A vacuum pump's oil separator is closed at the front by this cover, which also lets 20 m³/h of cleaned air out into the room through a rubber flap. Measured from the joint face on the filter's axis, it closes a 62 mm mouth with a 72 × 2 mm O-ring and four M6 screws on a 70 mm square, on a box face that reaches 49 mm to each side and 44 mm up; inside, a filter spring (20 mm outside, 16.8 mm inside) pushes on it with 40 N, from a seat 1 mm outward of the joint. The flap is 57 mm across and 2 mm thick with a 9 mm hole, held by a 32 mm washer and an M4 screw; proof pressure is 1.4 bar, and 1,500 covers are needed a year.

A gravity die casting in A356 gives the recess, the flap's seat and the spring's nub in one piece; only the joint, O-ring groove and holes are machined.

The flap lies in a 70 mm recess, 4 mm deep. It seals on a raised bead of 27 mm radius, 0.7 mm high, outside six 7 mm vents. These give 231 mm², so the air passes at about 24 m/s and loses only a few millibar in the vents.

A central boss stops the washer 1.6 mm above the floor. The screw therefore squeezes the 2 mm rubber by 0.4 mm and cannot crush it. The M4 hole ends blind inside the 15 mm nub that centres the spring, so it cannot leak.

At 1.4 bar the O-ring's 78 mm outer circle carries 670 N, or 170 N a screw. The groove is 1.5 mm deep, which squeezes the 2 mm cord by 25% with metal on metal.

The part in build123d (millimetres):

```python
"""Exhaust cover."""

from collections import namedtuple
from build123d import *

UP, DOWN = (Align.CENTER, Align.CENTER, Align.MIN), (Align.CENTER, Align.CENTER, Align.MAX)
CUT = Mode.SUBTRACT
Tap = namedtuple("Tap", "d pitch core thread depth")
M4 = Tap(4, 0.7, 3.3, 8.5, 11)
STOCK = 1.5
GROOVE_W = 3
GROOVE_DEPTH = 1.5
MOUTH_D = 62
PLATE_RING = 72
COVER, COVER_T, COVER_R, COVER_SCREWS, COVER_SINK = (92, 86), 9, 9, 70, 4
RECESS_D, RECESS_FLOOR, VENTS, VENT_D, VENT_CIRCLE = 70, 5, 6, 7, 42
FLAP_T = 2
FLAP_BOSS_D, FLAP_TOP = 9, RECESS_FLOOR + 0.8 * FLAP_T  # the washer is clamped on this boss
BEAD_R, BEAD_TOP = 27, RECESS_FLOOR + 0.7  # seat of the flap, which is the only exhaust and lifts at 30 mbar
NUB_D = 15
NUB_L = 7


def hole(d, depth):
    Cylinder(d / 2, depth, align=DOWN, mode=CUT)


def tapped(tap):
    hole(tap.d, tap.thread)
    hole(tap.core, tap.depth)


def turned(*outline, mode=Mode.ADD):
    """Revolves a closed outline of (radius, z) about Z."""
    revolve(Face(Wire.make_polygon([(r, 0, z) for r, z in outline])), Axis.Z, mode=mode)


def make_ring(inside, outside, height):
    with BuildPart() as ring:
        Cylinder(outside / 2, height, align=UP)
        Hole(inside / 2)
    return ring.part


def cover_blank():
    with BuildPart() as cover:
        with BuildSketch(Plane.XY.offset(-STOCK)):
            RectangleRounded(*COVER, COVER_R)
        extrude(amount=COVER_T + STOCK, taper=3)
        turned((0, FLAP_TOP), (FLAP_BOSS_D / 2 - 0.3, FLAP_TOP), (FLAP_BOSS_D / 2, RECESS_FLOOR),
               (BEAD_R - 1.5, RECESS_FLOOR), (BEAD_R - 0.5, BEAD_TOP), (BEAD_R + 0.5, BEAD_TOP), (BEAD_R + 1.5, RECESS_FLOOR),
               (RECESS_D / 2 - 2.5, RECESS_FLOOR), (RECESS_D / 2, COVER_T), (0, COVER_T), mode=CUT)
        fillet(cover.edges().group_by(Axis.Z)[-1], 1.2)
        turned((0, 1), (MOUTH_D / 2 - 1, 1), (MOUTH_D / 2, -STOCK), (0, -STOCK), mode=CUT)
        turned((0, 1), (NUB_D / 2, 1), (NUB_D / 2 - 1.5, -NUB_L), (0, -NUB_L))  # centres the filter spring
    return cover.part


with BuildPart() as cover:
    add(cover_blank())
    turned((NUB_D, 0), (COVER[0], 0), (COVER[0], -5), (NUB_D, -5), mode=CUT)  # joint face
    add(make_ring(PLATE_RING, PLATE_RING + 2 * GROOVE_W, GROOVE_DEPTH), mode=CUT)
    with Locations((0, 0, COVER_T)), GridLocations(COVER_SCREWS, COVER_SCREWS, 2, 2):
        CounterBoreHole(3.3, 6, COVER_SINK)
    with Locations((0, 0, FLAP_TOP)):
        tapped(M4)
        with PolarLocations(VENT_CIRCLE / 2, VENTS):
            Hole(VENT_D / 2)

result = cover.part
```
